A servo motor stands shaft down on a robot's outer arm, and this part carries it 8 mm above the arm's deck, centred on a Ø62 bore that is 11 mm deep and opens into a greased reducer. From the deck, twelve M3 screws on Ø84 (first at 0°) come up to a height of 10 mm and must find their threads here, for they clamp the reducer to the arm against 56 N m of torque and 60 N m of tilt; a Ø3 dowel at 15° on that circle stands 4 mm proud, and the motor has a Ø50 pilot, 3 mm high, with four M4 screws on Ø70 at 45°. The Ø47.4 wave generator on the motor's shaft must come out with the motor while the joint stays bolted, no grease may escape, the free circle on the deck is Ø96, and 500 are made yearly.

This is both a motor seat and the nut for the reducer's screws. I turn it from 6061 bar, with spigot and pilot bore cut in one chucking so that motor and reducer share an axis.

The Ø50 bore runs right through. It locates the motor's pilot and lets the Ø47.4 wave generator pass with 1.3 mm to spare on each side, so the motor lifts out while the twelve screws stay tight.

The plate is 8 mm thick, which gives the M3 screws 2.7 diameters of thread. Tilt adds only 4 × 60 / (12 × 0.084) = 238 N to the worst of them. At Ø93 there are 3 mm of metal outside the threads, and the part stays inside its free circle.

A 6 mm spigot enters the deck's bore and carries an O-ring in a groove; a second O-ring lies in the upper face under the motor. Both seal inside the motor's threads, which can therefore run through.

The part in build123d (millimetres):

```python
"""Elbow motor flange, from the motor's face: z = 0 lies 8 mm above the arm's deck, and the spigot points down. The reducer's screws come up through the deck into it. The wave generator passes its bore, so the motor comes out while the joint stays bolted."""

import functools
import math
from build123d import *

def polar(radius, angle, x=0):
    return x + radius * math.cos(math.radians(angle)), radius * math.sin(math.radians(angle))


def bolt_circle(diameter, count, start=0, x=0):
    return [polar(diameter / 2, start + 360 * k / count, x) for k in range(count)]


LEAD_IN = 0.5
PILOT_PLAY = 0.03
DOWEL_SLIP = 3.2
ELBOW_GEAR = dict(outer=90, ring=19, output=70, height=29, flexspline=50.8, screw=3, ring_circle=84, output_circle=62, ring_seal=74, output_seal=53.5)
RING_SCREWS = 12
SEAL_CORD, SEAL_GROOVE = 1.5, (2, 1.15)
RING_DOWEL_ANGLE = 15
LARGE_SERVO = dict(frame=60, ear=7, pilot=50, pilot_height=3, circle=70, screws=4, shaft=14, shaft_length=30, shoulder=4, rotor=30, encoder=27)
SMALL_SERVO = dict(frame=40, ear=5, pilot=30, pilot_height=2.5, circle=46, screws=2, shaft=8, shaft_length=25, shoulder=3, rotor=19, encoder=24)
LARGE_MOTOR_HOLES, SMALL_MOTOR_HOLES = (bolt_circle(servo["circle"], servo["screws"], 45) for servo in (LARGE_SERVO, SMALL_SERVO))
ELBOW_FLANGE, ELBOW_FLANGE_HEIGHT, ELBOW_SPIGOT, ELBOW_SPIGOT_LENGTH = 93, 8, 62, 6
MOTOR_SEAL = 55
SPIGOT_SEAL_Z = -11


def ring_holes(gear):
    return bolt_circle(gear["ring_circle"], RING_SCREWS)


def ring_dowel(gear):
    return polar(gear["ring_circle"] / 2, RING_DOWEL_ANGLE)


def at(points, z, turn=Location(), x=0):
    """A place for each point at that height."""
    return [Pos(x + px, py, z) * turn for px, py in points]


def half_section(points, radii=()):
    """The sketch for a revolve about z, through (diameter, height); radii: (index, radius) of the corners that are rounded."""
    corners = [(d / 2, z) for d, z in points]
    with BuildSketch(Plane.XZ) as section:
        with BuildLine():
            Polyline(*corners, close=True)
        make_face()
        for index, radius in radii:
            fillet(section.vertices().sort_by_distance((*corners[index], 0))[0], radius)
    return section.sketch


def turned_section(points, breaks=(), size=LEAD_IN):
    """The same for a turned piece; breaks: the indices of the corners that are chamfered."""
    out = []
    for k, (d, z) in enumerate(points):
        if k not in breaks:
            out.append((d, z))
            continue
        for other_d, other_z in (points[k - 1], points[(k + 1) % len(points)]):
            part = size / math.hypot((other_d - d) / 2, other_z - z)
            out.append((d + (other_d - d) * part, z + (other_z - z) * part))
    return half_section(out)


@functools.cache
def hole_shape(*points):
    with BuildPart() as hole:
        revolve(half_section([(0, points[0][1]), *points, *([(0, points[-1][1])] if points[-1][0] else [])]), Axis.Z)
    return hole.part


def sink(places, *points):
    with Locations(*places):
        add(hole_shape(*points), mode=Mode.SUBTRACT)


def through(places, diameter, depth):
    sink(places, (diameter, 0), (diameter, -depth))


def seal_groove(bore, z, way):
    width, depth = SEAL_GROOVE
    inner, outer = bore + SEAL_CORD - width, bore + SEAL_CORD + width
    revolve(half_section([(inner, z), (outer, z), (outer, z + way * depth), (inner, z + way * depth)]), Axis.Z, mode=Mode.SUBTRACT)


gear, low, pilot, (width, depth) = ELBOW_GEAR, -ELBOW_FLANGE_HEIGHT, LARGE_SERVO["pilot"], SEAL_GROOVE
spigot, root, end = ELBOW_SPIGOT - PILOT_PLAY, ELBOW_SPIGOT - 2 * depth, low - ELBOW_SPIGOT_LENGTH
groove = [(spigot, SPIGOT_SEAL_Z - width / 2), (root, SPIGOT_SEAL_Z - width / 2), (root, SPIGOT_SEAL_Z + width / 2), (spigot, SPIGOT_SEAL_Z + width / 2)]
outside = [(spigot, end), *groove, (spigot, low), (ELBOW_FLANGE, low), (ELBOW_FLANGE, 0)]
with BuildPart() as flange:
    revolve(turned_section([*outside, (pilot, 0), (pilot, end)], (0, 6, 7, 8, 9)), Axis.Z)
    seal_groove(MOTOR_SEAL, 0, -1)
    through(at(ring_holes(gear), 0), gear["screw"], ELBOW_FLANGE_HEIGHT)
    through(at([ring_dowel(gear)], 0), DOWEL_SLIP, ELBOW_FLANGE_HEIGHT)
    through(at(LARGE_MOTOR_HOLES, 0), 4, ELBOW_FLANGE_HEIGHT)

result = flange.part
```
